A ceiling-hung robot in a dry indoor packing cell has one of its mounts between two parallel roof beams, 220 mm apart on centres, and this is one of them: it runs from the side of a steel cross beam, our datum, to the face of a steel roof rail 958 mm away, with its top against the roof sheet. A mounting plate 80 mm long sits under it, centred 460 mm from the datum, with its upper face 80 mm below the roof sheet, and a cover on the roof is held by M5 screws that come down on the beam's centreline at 80, 490 and 900 mm. Count on 600 N at the mount, weight and shake together and all on one beam, where movement matters more than strength; we need 48 a year.

The beam must fill 80 mm of height and hardly move, so I take 80 x 80 x 4 square tube in S235, sawn to 958 mm and welded at both ends. With 600 N near the middle it bends 600 × 958³ / (48 × 210,000 × 1.11 million) = 0.047 mm, and the stress is about 5 MPa. Stock tube needs no tooling and welds directly to the steel at both ends.

A 4 mm wall holds only five turns of an M5 thread. The top wall therefore has three 12.1 mm holes, at 80, 490 and 900 mm, for tapped bushes that are welded in flush. Welding closes the tube at both ends, so a 6 mm vent in the underside, 60 mm from the cross beam, lets the hot air out.

The model, in CadQuery:

```python
"""Long beam. z = 0 on the cross beam's side, and z runs along the beam to the roof rail; +y is up.

CROSS_BEAM_X, INNER and ROOF_BOX_SCREW_X are measured from the cell's middle, which lies 120 mm from the cross beam's side.
"""

import cadquery as cq

BUSH_HOLE = {5: 12.1, 6: 12.1, 8: 16.1}
SIDE = 1880
SKIN = 2
HALF = SIDE / 2
INNER = HALF - SKIN
WALL = 4
RAIL_W = 100
VENT, VENT_AT = 6, 60  # vent in each closed tube
MOUNT_CIRCLE = 680
BEAM_H = 80
CROSS_BEAM_W = 100
LONG_BEAM_W = 80
CROSS_BEAM_X = -MOUNT_CIRCLE / 4
ROOF_BOX_SCREW_X = (-40, 370, 780)


def make_tube(w, h, wall, length):
    """EN 10219 hollow section, along z."""
    bore = (
        cq.Workplane("XY")
        .rect(w - 2 * wall, h - 2 * wall)
        .extrude(length)
        .edges("|Z")
        .fillet(wall)
    )
    return (
        cq.Workplane("XY")
        .rect(w, h)
        .extrude(length)
        .edges("|Z")
        .fillet(2 * wall)
        .cut(bore)
    )


def make_vented_tube(w, h, wall, length):
    return (
        make_tube(w, h, wall, length)
        .copyWorkplane(cq.Workplane("XZ", origin=(0, -h / 2, 0)))
        .center(0, VENT_AT)
        .circle(VENT / 2)
        .cutBlind(-wall)
    )


def make_long_beam():
    start = CROSS_BEAM_X + CROSS_BEAM_W / 2
    return (
        make_vented_tube(LONG_BEAM_W, BEAM_H, WALL, INNER - RAIL_W - start)
        .copyWorkplane(cq.Workplane("XZ", origin=(0, BEAM_H / 2, 0)))
        .pushPoints([(0, x - start) for x in ROOF_BOX_SCREW_X])
        .circle(BUSH_HOLE[5] / 2)
        .cutBlind(WALL)
    )


result = make_long_beam()
```
